Two thin moulded plastic covers close the sides of a robot's forearm against coolant splashes and fine chips. Each needs a seal.

Datum: wrist axis, x along the forearm; mm.

- Outline of cover and casting: a band of R49.5 about x 0 and x 105.
- The casting offers a machined land 5.5 wide inside that outline, widened by bosses of R4.5 at the screws.
- Steel sleeves of 6 outside pass through at (-44.5, 0), (149.5, 0), (13.5, ±44.5) and (91.5, ±44.5).
- The sleeves hold the cover's 3 mm edge exactly 1 mm off the casting.
- The cover bends easily between screws, which stand up to 78 apart.
- It is opened for belt service and closed again.
- Two per robot, so 400 a year.

A plastic edge that bends between screws 78 mm apart cannot squeeze solid rubber evenly. Closed-cell foam gives way under little force and does not soak up coolant. I take a 1.5 mm sheet, which the sleeves let down to 1 mm. Squeezed by a third, it still fills small waves in the cover.

The rim is 5 mm wide, so between the screws it lies wholly on the 5.5 mm land. The holes are 6.1 mm and clear the steel sleeves, which therefore stand on metal and not on foam. Round each hole the rim widens to an eye of 5.5 mm radius. Without that, the hole would be open on the inner side, since its centre lies on the band's inner edge.

The piece is flat and the outline simple, so it is laser-cut from sheet and needs no die. It is symmetrical and fits either side.

The part in build123d (millimetres):

```python
"""Oval gasket."""

import math
from functools import cache
from build123d import *

GASKET = 1
FOAM = 1.5
LIMITER = 6  # the steel sleeves that carry the screws' load through the moulded covers
CLEAR = {3: 3.4, 4: 4.5, 5: 5.5, 6: 6.6, 8: 9}
FLUTE = (10, 3)
OVAL_R, OVAL_SPAN = 49.5, 105
OVAL_SCREW_R, OVAL_SCREW_IN = 44.5, 13.5
OVAL = [(0, 0, OVAL_R), (OVAL_SPAN, 0, OVAL_R)]
OVAL_SCREWS = [(-OVAL_SCREW_R, 0), (OVAL_SPAN + OVAL_SCREW_R, 0), *[(x, side * OVAL_SCREW_R) for x in (OVAL_SCREW_IN, OVAL_SPAN - OVAL_SCREW_IN) for side in (-1, 1)]]


def polar(r, angle):
    return r * math.cos(math.radians(angle)), r * math.sin(math.radians(angle))


def level(z):
    return Plane.XY.offset(z)


def tangents(circles, inset=0):
    """The straight runs of a band laid anticlockwise round circles (x, y, r); a negative r is a hollow."""
    runs = []
    for (ax, ay, ar), (bx, by, br) in zip(circles, [*circles[1:], circles[0]]):
        normal = math.degrees(math.atan2(by - ay, bx - ax) - math.acos((ar - br) / math.hypot(bx - ax, by - ay)))
        runs.append((Vector(ax, ay) + Vector(polar(ar - inset, normal)), Vector(bx, by) + Vector(polar(br - inset, normal))))
    return runs


def outline(circles, inset=0):
    """The face within that band."""
    if len(circles) == 1:
        x, y, r = circles[0]
        return Face(Wire.make_circle(r - inset, Plane((x, y, 0))))
    runs, edges = tangents(circles, inset), []
    for (a, b), (c, _) in zip(runs, [*runs[1:], runs[0]]):
        edges += [Edge.make_line(a, b), Edge.make_tangent_arc(b, b - a, c)]
    return Face(Wire(edges))


def pad(circles, plane, *levels, mode=Mode.ADD):
    """The outline carried through levels on that family of planes; a level is a position, or (position, inset)."""
    levels = [v if isinstance(v, tuple) else (v, 0) for v in levels]
    if len(levels) == 2 and levels[0][1] == levels[1][1]:
        prism(outline(circles, levels[0][1]), plane, levels[0][0], levels[1][0], mode)
    else:
        loft([plane(at) * outline(circles, inset) for at, inset in levels], ruled=True, mode=mode)


def prism(face, plane, start, end, mode=Mode.ADD):
    way = plane(end).origin - plane(start).origin
    extrude(plane(start) * face, way.length, dir=way.normalized(), mode=mode)


def posts(points, r, plane, start, end, mode=Mode.ADD):
    way = plane(end).origin - plane(start).origin
    add([Solid.extrude(plane(start) * outline([(x, y, r)]), way) for x, y in points], mode=mode)


def flat_piece(circles, thickness, *holes):
    """A cut outline with holes given as (points, diameter)."""
    with BuildPart() as piece:
        pad(circles, level, 0, thickness)
        for points, d in holes:
            posts(points, d / 2, level, 0, thickness, Mode.SUBTRACT)
    return piece.part


def gasket(circles, width, screws, thickness=GASKET, hole=CLEAR[4], scallops=()):
    """A rim of that width, with an eye round each screw"""
    with BuildPart() as window:
        pad(circles, level, (0, width), (thickness, width))
        for point, r in [(point, 5.5) for point in screws] + [(point, FLUTE[0] + width) for point in scallops]:
            posts([point], r, level, 0, thickness, Mode.SUBTRACT)
    with BuildPart() as rim:
        add(flat_piece(circles, thickness, (screws, hole), *[([point], 2 * FLUTE[0]) for point in scallops]))
        add(window.part, mode=Mode.SUBTRACT)
    return rim.part


def cover_gasket(circles, screws, scallops=()):
    return gasket(circles, 5, screws, FOAM, LIMITER + 0.1, scallops)


@cache
def make_oval_gasket():
    return cover_gasket(OVAL, OVAL_SCREWS)


result = make_oval_gasket()
```
